Behind a servo motor's rear shield sit a tachometer and a sensor board. This part encloses them and carries the encoder's section, under 1.3 kg in all.

Take the front joint as zero, positive to the tail, with angles from the left, seen from the front, over the top. The shield offers a Ø108 bore 5 deep and, at its bottom, four M4 threads on Ø94 at 0°, 90°, 180° and 270°; its outside is Ø112, with a ridge at 19° that reaches the joint 12 wide and at radius 58, and runs on along this part. The encoder's section joins at 47 with a Ø108 spigot 4.7 long, which carries its own O-ring, and an outside of Ø111. Its four M3 screws, with a bonded seal under each head, come from the tail at radius 50.4, at 56°, 124°, 204° and 336°, and reach 10 ahead of that joint.

Inside, keep clear of the carrier and board, Ø80 as far as 41, and of three Ø9 clamps at radius 43.3 at 15°, 135° and 255°, as far as 3. Both joints must keep out coolant spray. We build 4,000 a year.

I make this a thin ring between two sealed joints, die cast in A380, with both ends turned to keep the encoder's section in line.

The front spigot is 4.7 long in a bore of 5, so the outer shoulder seats and not the tip. Its O-ring groove is 1.11 deep, which puts its bottom 1.15 from the bore's wall. The rear bore mirrors that joint; its lip is 1.5 mm thick. It centres and seals, and the encoder's shoulder seats on its end, so it also takes the pull of the four M3 screws. At 2 kN each that is 8 kN on the 0.7 mm that bears between the broken edges, some 240 mm², or 33 MPa; A380 yields at about 160.

Four lugs, 8 thick, reach in at the front for the M4 screws. Their heads then lie inside the sealed room and need no seals. They are just under 10 wide, which with their rounded corners leaves 2.8 mm to the nearest clamp. The M3 bosses run along the wall from front to rear, so the core that forms the room still draws out toward the tail. The room widens that way from Ø102.2 for the same reason.

The model, in FreeCAD:

```python
"""Feedback housing."""

import FreeCAD as App
import Part
from FreeCAD import Vector
from math import cos, hypot, radians, sin, tan

FEEDBACK_L = 47
FEEDBACK_D = 112
ADAPTER_D = 111
STOCK = 0.5  # on cast faces that are machined
LONG_DRAFT = 1
CORE_DRAFT = 3
ROOT_R = 0.6
LEAD_IN, LEAD_IN_L = 0.3, 0.8  # 20 degree lead-in of bores and spigots
SEAL_LEAD_IN = (0.5, 1.4)  # of the bores that an O-ring enters
SPIGOT_PLAY = 0.08  # off the spigot's diameter
GROOVE_W = 2
GROOVE_DEPTH = 1.15
PITCH = {2.5: 0.45, 3: 0.5, 4: 0.7, 5: 0.8, 6: 1}  # ISO 261 coarse threads
CLEARANCE = {2.5: 2.9, 3: 3.4, 4: 4.5, 5: 5.5}  # ISO 273 medium
DRILL_POINT, THROUGH = 140, 120  # the drills' point angle, and a length that passes through any casting
QUARTERS = (0, 90, 180, 270)
RIDGE_ANGLE, RIDGE_W, RIDGE_R = 19, 13, 58.5  # the shield's ridge at its root; this part carries it on
JOINT_D, JOINT_BORE_D, JOINT_L, JOINT_DEPTH = 108, 102.2, 4.7, 5  # the round castings' spigots end short of the bosses, so that the shoulders seat
FEEDBACK_PCD, LUG_T, LUG_FROM_R = 94, 8, 42.4
ADAPTER_SCREWS = (56, 124, 204, 336)
ADAPTER_SCREW_R = 50.4

ORIGIN, Z_AXIS = Vector(0, 0, 0), Vector(0, 0, 1)


def turned(corners):
    """A half section through (r, z), revolved about Z."""
    points = [Vector(r, 0, z) for r, z in corners]
    face = Part.Face(Part.makePolygon(points + points[:1]))
    return face.revolve(ORIGIN, Z_AXIS, 360)


def beyond(path, side):
    """All that a turning tool takes off on one side (+1 or -1 along Z) of its path."""
    return turned([*path, (path[-1][0], side * 100), (path[0][0], side * 100)])


def ring(inside, outside, z0, z1):
    """A plain ring, by its diameters."""
    return turned([(inside / 2, z0), (outside / 2, z0), (outside / 2, z1), (inside / 2, z1)])


def seal_groove(d, z):
    """An O-ring groove in a spigot of diameter d."""
    return ring(d - 2 * GROOVE_DEPTH, d + 1, z - GROOVE_W / 2, z + GROOVE_W / 2)


def spigot(d, tip, root):
    """The turned path over a spigot, from its end face to its root."""
    r, way = (d - SPIGOT_PLAY) / 2, 1 if root > tip else -1
    return [(r - LEAD_IN, tip), (r, tip + way * LEAD_IN_L), (r, root)]


def socket(d, mouth, floor, lead_in=(LEAD_IN, LEAD_IN_L)):
    """The turned path into a bore, from its mouth to its floor."""
    way = 1 if floor > mouth else -1
    return [(d / 2 + lead_in[0], mouth), (d / 2, mouth + way * lead_in[1]), (d / 2, floor)]


def rounded_rectangle(x0, x1, width, corner, z):
    """A closed wire from x0 to x1, centred on the X axis, at height z."""
    y = width / 2 - corner
    centres = [(x1 - corner, y), (x0 + corner, y), (x0 + corner, -y), (x1 - corner, -y)]
    arcs = [Part.makeCircle(corner, Vector(cx, cy, z), Z_AXIS, a, a + 90)
            for (cx, cy), a in zip(centres, QUARTERS)]
    edges = []
    for arc, following in zip(arcs, arcs[1:] + arcs[:1]):
        edges += [arc, Part.makeLine(arc.Vertexes[-1].Point, following.Vertexes[0].Point)]
    return Part.Wire(edges)


def pads(angles, r0, r1, width, corner, z0, z1, draft):
    """Ribs, bosses or pockets at these angles: a rounded rectangle from r0 to r1 at z0, which narrows by the draft toward z1."""
    shrink = 2 * abs(z1 - z0) * tan(radians(draft))
    wires = [rounded_rectangle(r0 + less / 2, r1 - less / 2, width - less, corner - less / 2, z)
             for z, less in ((z0, 0), (z1, shrink))]
    pad = Part.makeLoft(wires, True, True)
    return [pad.rotated(ORIGIN, Z_AXIS, a) for a in angles]


def polar(r, angle):
    return r * cos(radians(angle)), r * sin(radians(angle))


def drill_depth(d, thread):
    """Full-diameter depth of the core hole under a blind thread."""
    return thread + 2 * PITCH[d]


def tapped_hole(d, thread):
    """A blind tapped hole, from z = 0 downward."""
    core_r, depth = (d - PITCH[d]) / 2, drill_depth(d, thread)
    return turned([(0, 0), (d / 2, 0), (d / 2, -thread), (core_r, -thread), (core_r, -depth),
                   (0, -depth - core_r / tan(radians(DRILL_POINT / 2)))])


M3_DEEP = 7


def cast_spigot(d, root, tip):
    """The outside of a spigot as cast, from its root to its tip."""
    return [(d / 2 + STOCK + 0.1, root), (d / 2 + STOCK - 0.1, tip)]


JOINT_SEAL_Z = -JOINT_L / 2 - 0.1
JOINT_SPIGOT = [(41, -JOINT_L), *spigot(JOINT_D, -JOINT_L, 0)]
FEEDBACK_SPIGOT = [*JOINT_SPIGOT, (60, 0)]
FEEDBACK_LIP = [(60, FEEDBACK_L), *socket(JOINT_D, FEEDBACK_L, FEEDBACK_L - JOINT_DEPTH, SEAL_LEAD_IN), (45.5, FEEDBACK_L - JOINT_DEPTH)]


def feedback_housing_casting():
    front, end = -JOINT_L - STOCK, FEEDBACK_L + STOCK
    front_r, end_r = JOINT_BORE_D / 2, 52.4

    # the cone's seam is turned clear of the lugs and bosses
    room = Part.makeCone(front_r, end_r, end - front, Vector(0, 0, front)).rotated(ORIGIN, Z_AXIS, 30)
    for pad in (pads(QUARTERS, LUG_FROM_R, 60, 10, 4, front - 1, LUG_T - JOINT_L, CORE_DRAFT)
                + pads(ADAPTER_SCREWS, 46, 60, 8.4, 3.5, front - 1, FEEDBACK_L - JOINT_DEPTH + STOCK, LONG_DRAFT)):
        room = room.cut(pad)

    def on_wall(p):
        r = front_r + (end_r - front_r) * (p.z - front) / (end - front)
        return abs(hypot(p.x, p.y) - r) < 1e-3

    # the roots of the lugs and bosses, where they meet the wall
    roots = [e for e in room.Edges
             if e.CenterOfMass.z > front + 1 and e.BoundBox.ZMax < end - 1
             and all(on_wall(v.Point) for v in e.Vertexes)]
    room = room.makeFillet(ROOT_R, roots)

    casting = turned([(0, front), *reversed(cast_spigot(JOINT_D, -STOCK, front)), (FEEDBACK_D / 2, -STOCK), (ADAPTER_D / 2, end), (0, end)])
    ridge = pads([RIDGE_ANGLE], 51, RIDGE_R - 0.5, RIDGE_W - 1, 2, -STOCK, end, LONG_DRAFT)[0]
    return casting.fuse(ridge).removeSplitter().cut(room)


housing = feedback_housing_casting()
housing = housing.cut(beyond(FEEDBACK_SPIGOT, -1))
housing = housing.cut(beyond(FEEDBACK_LIP, 1))
housing = housing.cut(seal_groove(JOINT_D, JOINT_SEAL_Z))
for a in QUARTERS:
    housing = housing.cut(Part.makeCylinder(CLEARANCE[4] / 2, THROUGH, Vector(*polar(FEEDBACK_PCD / 2, a), -THROUGH / 2)))
for a in ADAPTER_SCREWS:
    hole = tapped_hole(3, M3_DEEP)
    hole.translate(Vector(*polar(ADAPTER_SCREW_R, a), FEEDBACK_L - JOINT_DEPTH))
    housing = housing.cut(hole)

result = housing.removeSplitter()
Part.show(result)
```
